- Carries the upright housing of an arm support on the end of a link, and lets it swing all round.
- Datum: top face of the upper of two bearings in the link. The bearings have 12 mm bores and inner rings 14.9 mm outside, and span 23.6 mm downward from the datum.
- Above sits the housing's foot block, 7075-T6 aluminium, 11 mm high and 16 mm wide, with a 12.00 mm bore. Its underside is 9.9 mm above the datum. The way between is 16.6 mm across.
- Pin and block must act as one piece; nothing may stand above the block.
- The inner rings are to be clamped from below.
- Tilting moment 19 N·m; 73 N·m for an instant when a lever hits its stop.
- Yearly need: 800.

With only 11 mm of block and nothing allowed above it, I press the pin in. The spigot is 12.015 mm in the 12.00 mm bore and 10.5 mm long, so it ends 0.5 mm below the top. A 16 mm neck fills most of the 16.6 mm way and gives the block a shoulder to sit on.

The blow governs. On the 12 mm journal 73 N·m is 430 MPa, so the bar is tempered 420 stainless with a yield of 600 MPa. With chamfers off, 9.7 mm of the spigot bears, and at the mouth of the bore the same moment presses about 390 MPa into the block, without counting the shoulder's help. Aluminium would bear that, as 7075-T6 yields near 500 MPa.

The block's walls would not bear the blow in aluminium, though. Only 2 mm stands on each side of the bore. The blow pushes with 73 N·m / (2/3 × 9.7 mm) = 11.3 kN on half the bearing length, and the two walls there carry it at about 580 MPa, 16% over the yield of 7075-T6, so they could stretch and the fit could work loose. I therefore ask the block's designer for 42CrMo4, quenched and tempered to a yield of 750 MPa, in the same size and blackened against rust; that adds about 27 g.

The bore stays at 12.00 mm, and the spigot is sized for steel, which is nearly three times as stiff: a press of 0.04 mm would stretch the walls at about 460 MPa before any blow, while 0.015 mm grips as hard as 0.04 mm does in aluminium and takes about 170 MPa. The blow then lifts the pin off the far side of the bore, so the walls carry the 580 MPa and not the sum of both. So small a press needs close sizes: spigot and bore are each held within ±0.004 mm, which keeps it between 0.007 and 0.023 mm.

Until the block is changed to steel, this pin must not be pressed into it. The aluminium walls still miss the blow, and in them 0.015 mm grips less than 40% as hard as 0.04 mm.

The neck steps down to 14.5 mm for its last millimetre and so bears on the inner ring alone. The 11.99 mm journal is 23.1 mm long, 0.5 mm less than the bearings' span, so a washer and M5 screw from below clamp the rings.

The model, in FreeCAD:

```python
"""Housing pin, drawn upside down: z = 0 is the top face of the upper bearing, and z points down into the link."""

import FreeCAD as App
import Part
from FreeCAD import Vector

SWING_BEARING = (12, 21, 7, 14.9)  # 3801 without a cage: two rows of 20 balls of 2.38 bear 3.1 kN at rest
SLIP = 0.01
PRESS = 0.015  # for a foot block of steel with a 12.00 mm bore
CHAMFER = 0.4
TAP_DEPTH = 13
NECK_D = 16
SHOULDER_D = 14.5
SWING_FACE = 11.8
JOURNAL_SHORT = 0.5  # journals end so far inside their bearing, so that the end screws clamp the inner rings
HOUSING_Z = 11.5
TIES = [(12, 15.7), (35, 15.7)]
FOOT_BLOCK_H = 11
FOOT_SPIGOT_L = 10.5


def turned(profile):
    """A round piece about Z from its (radius, z) outline."""
    points = [Vector(r, 0, z) for r, z in profile]
    face = Part.Face(Part.makePolygon(points + points[:1]))
    return face.revolve(Vector(0, 0, 0), Vector(0, 0, 1), 360)


def stepped(steps, ends=(CHAMFER, CHAMFER)):
    """The outside of a shaft as (radius, z), from (diameter, from, to) steps, with chamfered ends."""
    points = [(d / 2, z) for d, z0, z1 in steps for z in (z0, z1)]
    (r0, z0), (r1, z1) = points[0], points[-1]
    return [(r0 - ends[0], z0), (r0, z0 + ends[0]), *points[1:-1], (r1, z1 - ends[1]), (r1 - ends[1], z1)]


def shaft(outside):
    return turned([(0, outside[0][1]), *outside, (0, outside[-1][1])])


JOURNAL_D = SWING_BEARING[0] - SLIP
JOURNAL_L = 2 * SWING_FACE - JOURNAL_SHORT
FOOT_BLOCK_Y = TIES[0][1] - FOOT_BLOCK_H / 2
NECK_L = HOUSING_Z + FOOT_BLOCK_Y - SWING_FACE
HOUSING_PIN = stepped([(SWING_BEARING[0] + PRESS, -NECK_L - FOOT_SPIGOT_L, -NECK_L), (NECK_D, -NECK_L, -1), (SHOULDER_D, -1, 0), (JOURNAL_D, 0, JOURNAL_L)])

pin = shaft(HOUSING_PIN)
pin = pin.cut(Part.makeCylinder(2.5, TAP_DEPTH, Vector(0, 0, JOURNAL_L - TAP_DEPTH)))  # M5

result = pin
Part.show(result)
```
